Tools are changed often on this small robot, and they bolt to a flange to ISO 9409-1-31.5-4-M5: 40 mm outside, a 20 mm recess 6 mm deep, four M5 threads and a 5 mm pin hole on a 31.5 mm circle. The part that offers this face sits on the last reducer's output, whose face lies 8 mm behind the tool's. That output has a 20 mm spigot 2 mm high, six M3 threads on the same 31.5 mm circle, 15 degrees to either side of 0, 180 and 270 degrees when the pin hole is at 90, and a 3.1 mm dowel hole at 67.5 degrees. It carries 2.5 kg besides the tool and up to 11 N m of torque. Fifty are made a year.

Only 8 mm of thickness is available, and the M5 threads are used again at every tool change. Steel threads stand that better than aluminium ones, so the flange is 42CrMo4, turned from bar, drilled and tapped on the mill, and blackened.

One 20 mm bore right through serves both sides. The reducer's spigot fills 2 mm of it, and the other 6 mm are the tool's recess.

The six M3 heads must not stand out, so they are sunk 4 mm, which leaves 4 mm of steel under them. Torque puts 11 / 0.01575 = 700 N on the joint, and six screws at about 2 kN hold 1.8 kN by friction.

A 3 mm dowel, pressed into the flange, fixes its angle on the output. It stands between an M5 thread and the pin hole, with just over 2 mm of metal to each.

The model, in CadQuery:

```python
"""Tool flange."""

import math
import cadquery as cq

CLEAR = {3: 3.4, 4: 4.5, 5: 5.5, 6: 6.6, 8: 9}
LEAD_IN = 0.5  # chamfer of seats and spigots
PRESS = 0.02  # interference of the dowel


def polar(r, angle, at=(0, 0)):
    return (at[0] + r * math.cos(math.radians(angle)), at[1] + r * math.sin(math.radians(angle)))


FLANGE_REACH = 70
HALF_STEP = 22.5  # degrees from the pin hole to the dowel
J6_OUT = 62
FLANGE_D, FLANGE_RECESS, FLANGE_PCD, FLANGE_PIN = 40, 20, 31.5, 5
FLANGE_THICK = FLANGE_REACH - J6_OUT
FLANGE_SPOTS = [polar(FLANGE_PCD / 2, a + b) for a in (0, 180, 270) for b in (-15, 15)]
FLANGE_DOWEL = 3
REAM_EDGE = 0.3

result = (
    cq.Workplane("XY")
    .circle((FLANGE_D - 0.02) / 2)
    .circle(FLANGE_RECESS / 2)
    .extrude(FLANGE_THICK)
    .edges("%CIRCLE")
    .chamfer(LEAD_IN)
    .faces(">Z")
    .workplane(origin=(0, 0, 0))
    .pushPoints(FLANGE_SPOTS)
    .cboreHole(CLEAR[3], 6, 4)
    .polarArray(FLANGE_PCD / 2, 45, 360, 4)
    .hole(5)
    .pushPoints([polar(FLANGE_PCD / 2, 90)])
    .cskHole(FLANGE_PIN, FLANGE_PIN + 2 * REAM_EDGE, 90)
    .pushPoints([polar(FLANGE_PCD / 2, 90 - HALF_STEP)])
    .cskHole(FLANGE_DOWEL - PRESS, FLANGE_DOWEL - PRESS + 2 * REAM_EDGE, 90)
)
```
